- One of two beams that carry a robot's payload from its posts to the deck above the suspension. All positions are along the beam, from its middle.
- Above: four posts with 12 mm spigots, 3 mm long, at ±142 and ±252 mm. Together they bring up to 1 kN, in a hard sideways stop; at worst the inner two carry all of it.
- Below: a 4 mm steel deck along the full length. Dampers push up at ±228 mm through lugs screwed to the deck; their line of force runs 2.5 mm beside the beam's centreline.
- Inner side: cross beams meet it at ±262 mm.
- Also on top: an electronics tray with M3 screws at ±45 mm, and places for cable clips with M4 studs at ±74 and ±112 mm; one beam gets two clips, the other gets one.
- There is 100 mm of height between the deck and the cover.
- Sheltered, but damp air gets in. 200 a year.

Bending decides little here. With the load on the inner posts, each brings 500 N at 86 mm from a damper: 43 N m. A 30 × 30 × 3 mm box tube in S235 sees about 24 MPa from that at its weakest section, through a post hole, even without help from the deck.

The closed tube has a flat base to weld to the deck, flat sides for the cross beams and a flat top for the posts. It is stock, so the work is a saw cut at 554 mm and some drilling. That length carries the tube 15 mm past the centre of each cross beam.

The post holes are 12.2 mm wide and go through the top wall only. They place the posts for welding and leave the lower wall whole. The 3 mm wall also holds the threads for tray and clips: six turns of M3 and four of M4, so no nuts are needed inside the tube. Powder coat keeps rust off the outside. It hardly reaches inside the tube, whose open ends let in the damp air, so cavity wax is sprayed in there after coating.

The model, in build123d:

```python
"""Long member."""

from build123d import *

SIDES = (1, -1)
RAIL_SCREW_Y = (-252, -142, 142, 252)
MEMBER, MEMBER_WALL, MEMBER_R, CROSS_Y = 30, 3, 4, 262
MEMBER_L = 2 * CROSS_Y + MEMBER
POST_SPIGOT = 12
TRAY_SCREW_Y = 45
MEMBER_CLIP_Y = (74, 112)


def holes(places, d, z0, z1):
    return [Solid.make_cylinder(d / 2, abs(z1 - z0), Plane((x, y, min(z0, z1)))) for x, y in places]


def box_tube():
    with BuildSketch(Plane.XZ) as s:
        RectangleRounded(MEMBER, MEMBER, MEMBER_R)
        RectangleRounded(MEMBER - 2 * MEMBER_WALL, MEMBER - 2 * MEMBER_WALL, MEMBER_R - MEMBER_WALL, mode=Mode.SUBTRACT)
    return s.sketch


with BuildPart() as p:
    extrude(box_tube(), amount=MEMBER_L / 2, both=True)
    add(holes([(0, y) for y in RAIL_SCREW_Y], POST_SPIGOT + 0.2, 0, MEMBER), mode=Mode.SUBTRACT)
    add(holes([(0, e * TRAY_SCREW_Y) for e in SIDES], 3, 0, MEMBER), mode=Mode.SUBTRACT)
    add(holes([(0, e * y) for e in SIDES for y in MEMBER_CLIP_Y], 4, 0, MEMBER), mode=Mode.SUBTRACT)

result = p.part
```
